Design the drive wheel's body for a small floor robot. Distances run along the axle, outward from the flat side of the gear case.

- Axle: a hexagon 6.6 mm across flats from 6.6 to 14 mm, narrowing by 0.6° a side; its end has a pilot hole for a 2.9 mm tapping screw.
- The case's bearing boss, 15.6 mm across, stands out to 6.2 mm and doesn't turn.
- A soft tyre, 70 mm outside and 18 mm wide, covers 1.5 to 19.5 mm. It must not creep or roll off.
- A fixed wall stands at 20.5 mm; the axle has 0.2 mm of end play either way.
- Torque: 0.4 N m peak. Radial load: 32 N at the tyre's middle.
- Wet and dusty floors; the owner may undo the wheel.
- 100,000 a year.

The gear case's boss reaches into the wheel, so the body is a rim with a thin web set far out, at 14 to 16 mm, where the axle ends. The hub reaches back from the web over the hexagon and stops 0.5 mm short of the boss.

The hexagonal pocket has the axle's taper and 0.1 mm of play. At 0.4 N m, with a 1 mm strip bearing beside each corner, the pressure is about 6.5 MPa, which ABS takes.

The web lies 4.5 mm outside the tyre's middle, so the load tries to dish it. Six ribs on each face, 6 mm high inside and 3 mm outside, stiffen it. The screw's head sits in a ring on the outer face, within the rim's width.

The rim is 56 mm across and about 2 mm thick. The tyre is moulded over it, and a bead 1 mm high and 2 mm wide keeps it from sliding off sideways. The bead is round, so only the bond keeps the tyre from creeping round the rim: it must be a TPE grade made to bond to ABS.

The part in CadQuery (millimetres):

```python
"""Wheel. It turns about z, with z = 0 on the gear case's flat side; outward is -z, so the brief's distances are negative here."""

import math
import cadquery as cq

DRAFT = 0.6
WALL = 2
CLEAR = 3.2
WHEEL_RIM_R = 28
WHEEL_FACES = (-19.5, -1.5)
WHEEL_WEB = (-16, -14)
AXLE_HEX, AXLE_HEX_TOP = 6.6, -6.6


def turned(profile):
    """The profile (radius, z) revolved about the z axis."""
    return cq.Workplane("XZ").polyline(profile).close().revolve(360, (0, 0, 0), (0, 1, 0))


def wheel_rim():
    """Profile of the rim's outside, with a bead that keys the tyre."""
    (z0, z1), (w0, w1) = WHEEL_FACES, WHEEL_WEB
    return [(WHEEL_RIM_R - 0.1, z0), (WHEEL_RIM_R, w0), (WHEEL_RIM_R + 1, w0), (WHEEL_RIM_R + 1, w1), (WHEEL_RIM_R, w1), (WHEEL_RIM_R - 0.2, z1)]


def ribs(plane, z, height):
    """Six ribs from the hub into the rim, standing on the web."""
    r0, r1 = 5, WHEEL_RIM_R - WALL + 0.5
    return (
        cq.Workplane(plane, origin=(0, 0, z))
        .polarArray((r0 + r1) / 2, 0, 360, 6)
        .rect(r1 - r0, 1.4)
        .extrude(height, taper=DRAFT)
    )


def make_wheel():
    (z0, z1), (w0, w1) = WHEEL_FACES, WHEEL_WEB
    inner = WHEEL_RIM_R - WALL
    wheel = turned([(0, w0), (inner - 0.1, w0), (inner, z0), *wheel_rim(), (inner, z1), (inner - 0.2, w1), (0, w1)])

    boss = cq.Workplane("XY", origin=(0, 0, w1)).circle(11.4 / 2).extrude(AXLE_HEX_TOP - 0.1 - w1, taper=DRAFT)
    slope = 3 * math.tan(math.radians(DRAFT))
    collar = turned([(8 / 2, w0), (11.4 / 2, w0), (11.4 / 2 - slope, w0 - 3), (8 / 2 + slope, w0 - 3)])
    wheel = wheel.union(boss).union(ribs("XY", w1, 6)).union(ribs("back", w0, 3)).union(collar)

    socket = (
        cq.Workplane("back", origin=(0, 0, AXLE_HEX_TOP))
        .polygon(6, 2 * (AXLE_HEX + 0.1) / math.sqrt(3))
        .extrude(AXLE_HEX_TOP - w1, taper=DRAFT)
    )
    bore = cq.Workplane("XY", origin=(0, 0, w0)).circle(CLEAR / 2).extrude(w1 - w0)
    return wheel.cut(socket).cut(bore)


result = make_wheel()
```
